- Closes the rear of a spindle motor and carries the rear bearings: 245 N sideways, 100 N of spring thrust rearward.
- Datum: the housing's rear face and the spindle axis; y and z across.
- Housing: 81 mm register; M4 threads at y ±40.5, z ±19. Cooling ducts open beyond z ±23.5, outside an 88 mm circle, and must stay open.
- Cowl posts, 11.6 mm across, stand on the face at y ±35, z ±30.
- A steel bearing sleeve, 41.06 × 23 mm with 0.5 mm chamfers, reaches forward from the datum and must not work loose.
- Motor leads need the room outside radius 26 mm, from 10 mm forward.
- A 26 mm locknut turns on the axis, to 7.5 mm rearward.
- The fan has a skirt, 32.5 mm inside, that reaches to 4.8 mm behind the datum. Dust must not pass it.
- 3,000 a year.

Hub, flange, ribs and dust collar in one light piece suit die casting in A380. Spigot, ears and sleeve bore are then turned in one chucking, so that the bearings sit true to the housing.

The spigot is 80.98 mm across and 7 mm deep. The hub reaches 23 mm forward round the sleeve, with walls of about 3.5 mm, and stays clear of the leads. Six 3 mm ribs tie it to the rim against the side load. The 41 mm bore grips the sleeve by 0.06 mm, and the hub's mouth is staked over the sleeve's edge.

The flange is 4 mm thick. Its ears reach z ±23.3, just short of the ducts; elsewhere it is a 79 mm round that misses the cowl posts.

A 27 mm hole leaves 0.5 mm round the locknut. A collar 32 mm across and 3.2 mm high stands inside the fan's skirt, so dust has to turn twice.

The part in CadQuery (millimetres):

```python
"""Rear shield.

z runs rearward along the spindle from the housing's rear face; x and y are the brief's y and z.
"""

import cadquery as cq
from math import radians, tan

EDGE = 0.5  # chamfer on turned edges
SLIP = 0.02  # play of spigots
GAP = 0.5  # labyrinth gap
CAST_DRAFT = 2
ROOT_R = 0.6
BODY_W = 98
REAR_BORE = 81
M4_CLEAR = 4.5
SHIELD_D, SHIELD_T, SHIELD_RIM, SHIELD_WALL, EAR_R = 79, 4, 7, 3.5, 4.3
SHIELD_SCREWS, SHIELD_RIBS, RIB_T, CAST_STOCK = (81, 38), 6, 3, 0.4
LINER_D, LINER_L, LINER_PRESS, STAKE_D = 41, 23, 0.06, 43
REAR_NUT_D = 26
EYE_D = REAR_NUT_D + 2 * GAP
MAZE_D = 32
MAZE_L = 3.2


def half_section(outside, inside):
    """The face between two outlines, each from front to rear, to be revolved about z."""
    return cq.Workplane("XZ").polyline([(d / 2, z) for d, z in outside + inside[::-1]]).close()


def plain(d, start, end):
    return [(d, start), (d, end)]


def bevelled(d, start, end, front=EDGE, rear=EDGE):
    """A round with chamfered ends; negative chamfers open the mouths of a bore."""
    points = [(d - 2 * front, start), (d, start + abs(front)), (d, end - abs(rear)), (d - 2 * rear, end)]
    return list(dict.fromkeys(points))


def shield_casting(stock=CAST_STOCK):
    """The rear shield as it leaves the die, with stock on spigot, ears and bores."""
    lean, top = 2 * tan(radians(CAST_DRAFT)), -LINER_L - stock
    hub, spigot, seat, eye = LINER_D + 2 * SHIELD_WALL, REAR_BORE + 2 * stock, LINER_D - 2 * stock, EYE_D - 2 * stock
    hub_foot = hub + lean * (LINER_L - SHIELD_RIM)

    mouths = (
        cq.Sketch()
        .circle(REAR_BORE / 2 - SHIELD_WALL)
        .circle(hub_foot / 2 + 2 * ROOT_R, mode="s")
        .parray(hub / 2, 0, 360 - 360 / SHIELD_RIBS, SHIELD_RIBS)
        .rect(hub, RIB_T, mode="s")
        .reset()
        .vertices()
        .fillet(RIB_T)
    )
    pockets = (
        cq.Workplane("XY", origin=(0, 0, -SHIELD_RIM))
        .placeSketch(mouths)
        .extrude(SHIELD_RIM - stock, taper=2 * CAST_DRAFT)
        .faces(">Z")
        .edges()
        .fillet(2 * ROOT_R)
        .rotate((0, 0, 0), (0, 0, 1), 180 / SHIELD_RIBS)
    )

    outside = [(hub, top), (hub_foot, -SHIELD_RIM), (spigot, -SHIELD_RIM), (spigot + lean * SHIELD_RIM, -stock)]
    casting = (
        half_section(outside, [(seat, top), (seat - lean * LINER_L, -stock)])
        .revolve()
        .edges(cq.selectors.RadiusNthSelector(3))  # the foot of the hub
        .fillet(1.5 * ROOT_R)
    )
    plate = (
        cq.Workplane("XY", origin=(0, 0, -stock))
        .circle(SHIELD_D / 2)
        .extrude(SHIELD_T + stock, taper=2 * CAST_DRAFT)
    )
    ears = (
        cq.Workplane("XY", origin=(0, 0, -stock))
        .placeSketch(cq.Sketch().rect(*[span + 2 * EAR_R for span in SHIELD_SCREWS]).vertices().fillet(EAR_R))
        .extrude(SHIELD_T + stock, taper=2 * CAST_DRAFT)
    )
    maze = (
        cq.Workplane("XY", origin=(0, 0, SHIELD_T))
        .circle(MAZE_D / 2)
        .extrude(MAZE_L, taper=2 * CAST_DRAFT)
    )
    end = SHIELD_T + MAZE_L
    return (
        casting.union(plate)
        .union(ears)
        .union(maze)
        .cut(pockets)
        .cut(half_section([(eye - 2 * lean * end, -stock), (eye, end)], plain(0, -stock, end)).revolve())
    )


staked = True

bores = plain(LINER_D, -LINER_L, 0) + plain(EYE_D, 0, SHIELD_T + MAZE_L)
spigot = bevelled(REAR_BORE - SLIP, -SHIELD_RIM, 0, EDGE, 0)
shield = (
    shield_casting()
    .cut(cq.Workplane("XY", origin=(0, 0, -LINER_L)).circle(BODY_W).extrude(-SHIELD_RIM))
    .cut(half_section(bores, plain(0, -LINER_L, SHIELD_T + MAZE_L)).revolve())
    .cut(half_section(plain(2 * BODY_W, -SHIELD_RIM, 0), spigot).revolve())
    .cut(cq.Workplane("XY").rarray(*SHIELD_SCREWS, 2, 2).circle(M4_CLEAR / 2).extrude(SHIELD_T))
)
if staked:  # a ring punch drives the hub's mouth over the liner's chamfer
    lip = [(LINER_D - 2 * EDGE + LINER_PRESS, -LINER_L), (LINER_D + LINER_PRESS, EDGE - LINER_L)]
    shield = shield.union(half_section([(STAKE_D, -LINER_L)], lip).revolve())
    mark = [(STAKE_D - 2 * EDGE, -LINER_L), (STAKE_D, EDGE - LINER_L)]
    shield = shield.cut(half_section([(STAKE_D, -LINER_L)], mark).revolve())

result = shield
```
